Our polishing tool gets its power and air through the hollow wrist. This part leads those lines through the turning tool flange. It also keeps the inner half of a rotary union from turning.

Datum: wrist centre, x toward the tool.

- Wrist housing: rear face at x = −8, with a 50 mm hole.
- Fixed liner in the housing: bore 46 mm, x = −2 to 34. It can carry the guide.
- Ring gear and tool flange: 50 mm bore from x = 35 on, turning at up to 550°/s.
- Tool adapter: turns too, begins at x = 95, bore 42 mm.
- Union shaft: 24 mm hexagon, reaching back to x = 84. It brings only seal and slip-ring drag.

At the rear the lines bend with the wrist, up to 140° each way, and must not chafe. Make the passage as wide as you can. 400 a year.

The guide stands still inside a turning bore, so it is a thin tube held at its rear end only. I turn it from 6061 and anodise it.

From x = −8 to 12 it is 46.08 mm across, which makes it 0.08 mm tight in the liner. A 51.5 mm rim stops it against the housing's rear face. Beyond the seat it drops to 45.5 mm, which leaves 2.25 mm all round to the turning parts. It ends at x = 92, 3 mm before the adapter.

The bore is 41 mm, so the wall is 2.25 mm. That is plenty for a part that carries only the union's drag and the tug of the lines.

At the rear the bore opens to 48 mm like a bell, so that the lines bend over a flare and not an edge. The bell is a 3.5 mm radius from the bore to the rear face, and the rim's outer rear corner is a 1.5 mm radius, both polished before anodising. A bell of three straight cones would miss that, with corners of up to 33°, and a chamfer on the rim would add 45° corners where lines bent past 90° can rub.

The front end is closed to a wall 5 mm thick with a broached hexagon, 24.2 mm across flats. The union's shaft slides in with 0.2 mm of play and can't turn.

CAD program (OpenSCAD, mm):

```openscad
// Cable guide, built along z: z here is the brief's x, measured from the wrist centre toward the tool.

$fn = 192;
eps = 0.01;

BARREL_BACK = -8;
LINER_BORE = 46;
GUIDE_D = LINER_BORE + 0.08;
GUIDE_BORE = 41;
GUIDE_X = [BARREL_BACK - 5, 92];
GUIDE_END = 5;
GUIDE_FLATS = 24;
BELL_R = 3.5;  // the bore's mouth and the rim's outer corner: the tool's lines bend over them
RIM_R = 1.5;
RIM_D = 51.5;
CHAMFER = 1;

function arc(centre, r, start, end, steps = 24) =
    [for (k = [0 : steps])
        let (angle = start + (end - start) * k / steps)
        centre + r * [cos(angle), sin(angle)]];

// Half section: radius, z
GUIDE = concat(
    // the inner and the outer edge of the rear face
    arc([GUIDE_BORE / 2 + BELL_R, GUIDE_X[0] + BELL_R], BELL_R, 180, 270),
    arc([RIM_D / 2 - RIM_R, GUIDE_X[0] + RIM_R], RIM_R, 270, 360),
    [
        [RIM_D / 2, BARREL_BACK],
        [GUIDE_D / 2, BARREL_BACK],
        [GUIDE_D / 2, 12],
        [(LINER_BORE - 0.5) / 2, 14],
        [(LINER_BORE - 0.5) / 2, GUIDE_X[1] - CHAMFER],
        [(LINER_BORE - 0.5) / 2 - CHAMFER, GUIDE_X[1]],
        [GUIDE_FLATS / 2 + CHAMFER, GUIDE_X[1]],
        [GUIDE_FLATS / 2, GUIDE_X[1] - CHAMFER],
        [GUIDE_FLATS / 2, GUIDE_X[1] - GUIDE_END],
        [GUIDE_BORE / 2, GUIDE_X[1] - GUIDE_END]
    ]
);

module hexagon(start, end, flats) {
    translate([0, 0, start])
        cylinder(h = end - start, d = flats / cos(30), $fn = 6);
}

difference() {
    rotate_extrude()
        polygon(GUIDE);
    // its hexagon holds the rotary union's shaft still
    hexagon(GUIDE_X[1] - GUIDE_END - eps, GUIDE_X[1] + eps, GUIDE_FLATS + 0.2);
}
```
